The shield covers the spinning blades of a robotic mower from above and the side. The cutter head floats, and the shield must lift it over humps before a blade touches soil. Datum: cutter axis, ground z = 0 at the lowest cut.

- Motor cup floor at z = 56. Four M4 screws on an 18 mm radius, at 45° to the axes, clamp the shield to it.
- A rubber lip 1.5 thick, from radius 25 outward, lies between them and wants squeezing to 1.2.
- Spinning hub: neck 19 to 19.6 across, above a 37 mm flange whose top is at z = 46.5.
- Blades sweep radius 90 at z = 30 to 30.6.
- A caster swings to within 107 of the axis.
- The head rises by up to 45: 30 with the cutting height and 15 as it floats. The chassis wall beside it then comes within 101.7 of the axis.
- A 12 mm test finger must not pass from the side; grass must.
- Up to 14 N may rest on one spot of the rim.
- Wet grass, stones. 60,000 a year.

A closed skirt would keep fingers out but also flatten the grass, so the rim ends in a comb. It has 44 tines, 2.8 mm thick, with gaps of at most 11.4 mm. They start at radius 93, 3 mm outside the blades. That stops a 12 mm finger, but a child's thinner one slips through and meets the blades, so children must still be kept away while the mower runs.

The tines' rounded toes end at z = 25, 5 mm below the blades, and ride up on a hump. With 14 N on one toe and a friction of 0.5, 7 N on the free 13 mm bends it with about 11 MPa.

The outer radius of 100 leaves 7 mm to the caster, but only 1.7 mm to the chassis wall when the head is fully raised, so the rim can't grow. A raised centre meets the cup floor and fixes the rubber's squeeze at 0.3 mm. A collar hangs round the hub's neck with 1.1 mm of room, so clippings meet a labyrinth.

PP-GF30 takes up hardly any water. The walls are 3 mm, with twelve ribs on top, and the core of the mould forms the comb.

The model, in CadQuery:

```python
"""Blade shield. Its comb lets the grass through and stops a 12 mm finger; the rounded toes ride up on a hump and lift the cutter before a blade touches."""

from math import radians, tan
import cadquery as cq

GASKET_SET = 1.2
CUP_Z = 56
SHIELD_R, SHIELD_T, SHIELD_RIM = 100, 3, 38
TINES, TINE_T, TINE_R, TINE_Z = 44, 2.8, 93, 25  # gaps under 12, and toes 5 under the blades


def turned(points):
    """A profile (r, z) revolved about z."""
    corners = [p[:2] for p in points]
    sketch = cq.Sketch().polygon(corners + corners[:1])
    for x, z, r in [p for p in points if len(p) > 2]:
        sketch = sketch.reset().vertices(cq.selectors.NearestToPointSelector((x, z, 0))).fillet(r)
    return cq.Workplane("XZ").placeSketch(sketch.reset()).revolve(360, (0, 0, 0), (0, 1, 0))


def rib(r0, r1, thick, root, tip):
    """A radial rib, that thick at its tip."""
    spread = 2 * abs(tip - root) * tan(radians(0.6))
    return (
        cq.Workplane("XY", origin=((r0 + r1) / 2, 0, root))
        .rect(r1 - r0 + spread, thick + spread)
        .workplane(offset=tip - root)
        .rect(r1 - r0, thick)
        .loft(ruled=True)
    )


def around(body, count, start):
    """Copies of the body, evenly turned about z."""
    return cq.Workplane("XY").polarArray(0, start, 360, count).eachpoint(lambda loc: body.val().moved(loc))


top, t = CUP_Z - GASKET_SET, SHIELD_T
profile = [(10.6, CUP_Z), (24.5, CUP_Z), (24.5, top), (SHIELD_R - 8, top, 14), (SHIELD_R - 0.04, SHIELD_RIM + 2.5), (SHIELD_R, SHIELD_RIM), (SHIELD_R - 2.6, SHIELD_RIM), (SHIELD_R - 10, top - t, 11),
           (13, top - t), (12.8, top - t - 3), (10.8, top - t - 3)]
toe = turned([(TINE_R, TINE_Z, 1), (SHIELD_R - 0.5, TINE_Z, 5.2), (SHIELD_R - 0.3, SHIELD_RIM + 1), (TINE_R - 0.3, top - t - 1.5)])
tine = rib(TINE_R - 2, SHIELD_R + 1, TINE_T, top, TINE_Z).intersect(toe)
cutter_screws = (
    cq.Workplane("XY", origin=(0, 0, top - 5))
    .polarArray(18, 45, 360, 4)
    .circle(4.4 / 2)
    .extrude(CUP_Z + 1 - (top - 5))
)

result = (
    turned(profile)
    .union(around(tine, TINES, 180 / TINES))
    .union(around(rib(52, SHIELD_R - 20, 2, top - 1, top + 3), 12, 15))
    .cut(cutter_screws)
)
```
